The driven axle of a light toy carries one gear and two wheels. Positions in mm along the axle from its middle.
- Bearings: plain plastic bores of 2.1, from 3.3 to 6.7 on each side.
- Wheels: one on each end, hub face at 7.0, with a blind bore of 1.97, 3.2 deep. The axle's ends set how far they go on.
- Gear: bore 2.37, 1.5 long; its left face belongs at +1.05. It is pushed on from the left end, before the wheels.
- The case's inner walls are at ±3.3. The axle should float to the right by no more than 0.2 before something smooth stops it.
- Torque 1.35 mN·m at stall; weight carried about 0.15 N.
- Nothing is glued, and nothing may slip.
- 200,000 a year, for a cheap product.

The stress is next to nothing: 1.35 N·mm over 1.57 mm³ is under 1 MPa. The bores set the diameter at 2.0 mm, and the wheels' blind bores set the length at 2 x 10.2 = 20.4 mm.

The gear needs a seat larger than the shaft, so that it passes the left wheel's knurl untouched. That seat is 2.4 mm across with a short cone leading up to it. It ends at a collar, 3.4 mm across and 0.6 thick, which places the gear. The collar's far face stands 0.15 mm from the case wall and takes the axle's thrust to the right.

Turning would cut most of the bar away for one small collar. Cold heading upsets seat and collar from 2 mm wire in soft C10C steel, quickly enough for this volume. Knurls are rolled where the gear and wheels sit, and the axle is nickel plated against rust. Both ends have 0.3 mm chamfers to start the wheels.

The model, in CadQuery:

```python
"""Axle."""

import cadquery as cq

LEAD_IN = 0.3
AXLE_D = 2
GEAR_SEAT_D, AXLE_COLLAR_D, AXLE_COLLAR_L = 2.4, 3.4, 0.6  # the output gear clears a wheel's knurl on its way to this seat
WHEEL_X = 7
HUB_SEAT = 3.2
AXLE_L = 2 * (WHEEL_X + HUB_SEAT)  # the wheels' blind bores bottom on its ends
OUTPUT_X = 1.05
END_PLAY = 0.15
CASE_HALF = 3.3
OUTPUT_HUB_L = CASE_HALF - END_PLAY - AXLE_COLLAR_L - OUTPUT_X

# rolled knurls, 0.1 proud, bite into the output gear and both wheels; it is drawn plain
result = (
    cq.Workplane("XZ")
    .moveTo(0, -AXLE_L / 2)
    .lineTo(AXLE_D / 2 - LEAD_IN, -AXLE_L / 2)
    .lineTo(AXLE_D / 2, -AXLE_L / 2 + LEAD_IN)
    # the output gear's thicker seat, and the collar that it stops on
    .lineTo(AXLE_D / 2, OUTPUT_X)
    .lineTo(GEAR_SEAT_D / 2, OUTPUT_X + LEAD_IN)
    .lineTo(GEAR_SEAT_D / 2, OUTPUT_X + OUTPUT_HUB_L)
    .lineTo(AXLE_COLLAR_D / 2, OUTPUT_X + OUTPUT_HUB_L)
    .lineTo(AXLE_COLLAR_D / 2, OUTPUT_X + OUTPUT_HUB_L + AXLE_COLLAR_L)
    .lineTo(AXLE_D / 2, OUTPUT_X + OUTPUT_HUB_L + AXLE_COLLAR_L)
    .lineTo(AXLE_D / 2, AXLE_L / 2 - LEAD_IN)
    .lineTo(AXLE_D / 2 - LEAD_IN, AXLE_L / 2)
    .lineTo(0, AXLE_L / 2)
    .close()
    .revolve(360, (0, 0, 0), (0, 1, 0))
)
```
